A robot's rear cover has a service opening, 340 mm wide and 77 mm high, in a flat ABS wall 3 mm thick. A 3 mm metal hatch fills it, flush with the wall. At each upright edge of the opening something must hold the hatch, and that is your part: 200 a year, two to a robot.

Measure from the middle of that upright edge, on the wall's inner face. The hatch has two M4 x 8 screws, 11 mm inside the opening and 24 mm above and below the middle. They are undone whenever a fuse is changed. Someone may pull at the hatch with 100 N, half of it on each side.

Behind the wall you have 15 mm of depth, 37 mm above and below the middle, and 50 mm sideways beyond the edge. No screws may show on the cover's outside.

The ABS is too thin and soft for threads that are used often, so the threads go in a metal bar behind the edge. With no screws allowed through the cover, half of the bar is bonded to the wall and the other half reaches into the opening as a ledge. Lying on it, a 3 mm hatch comes flush with a 3 mm wall.

The bar is laser cut from 4.76 mm 5052-H32 and tapped right through. That gives nearly seven turns of M4, and the screw's end comes just through.

It is 40 × 70 mm, 20 mm on each side of the edge. A pull at the hatch presses the bar against the wall at the opening's edge and levers its far edge off. The bonded half has about 1400 mm², so 50 N is a mean pressure of 0.04 MPa. The screws are 21 mm from the bond's middle: 50 × 21 = 1050 N mm on 70 × 20² / 6 = 4667 mm³ is 0.23 MPa, which leaves about 0.19 MPa of tension at the far edge. That is little for a structural adhesive. But the sum takes bar and wall as stiff: the thin ABS bends, so peel right at that edge will be higher, and the bond's length of 70 mm helps there. The ledge leaves 9 mm beyond the threads' centres. The corners are rounded to 4 mm. The bar is the same turned round, so one part serves both edges.

The model, in build123d:

```python
"""Hatch bar. Its +X half is bonded behind the cover's wall; the hatch is screwed to the other.

z = 0 is the bar's back; its face at z = PLATE_T lies on the wall's inner face. The opening's upright edge is at x = 0.
"""

from build123d import *

SIDES = (-1, 1)
PLATE_T = 4.76
HATCH_W = 340
HATCH_BAR, HATCH_SCREWS = (40, 70), (318, 48)
CUT = Mode.SUBTRACT


def grid(pitch, at=(0, 0)):
    """The corners of a hole pattern; a pitch of 0 leaves a pair."""
    return sorted({(at[0] + a * pitch[0] / 2, at[1] + b * pitch[1] / 2) for a in SIDES for b in SIDES})


HATCH_BAR_TAPS = grid((0, HATCH_SCREWS[1]), ((HATCH_SCREWS[0] - HATCH_W) / 2, 0))


def drilled(points, diameter):
    """Round holes for a plate's sketch."""
    with BuildSketch() as holes:
        with Locations(*points):
            Circle(diameter / 2)
    return holes.sketch


with BuildPart() as bar:
    with BuildSketch():
        RectangleRounded(*HATCH_BAR, 4)
        add(drilled(HATCH_BAR_TAPS, 4), mode=CUT)
    extrude(amount=PLATE_T)

result = bar.part
```
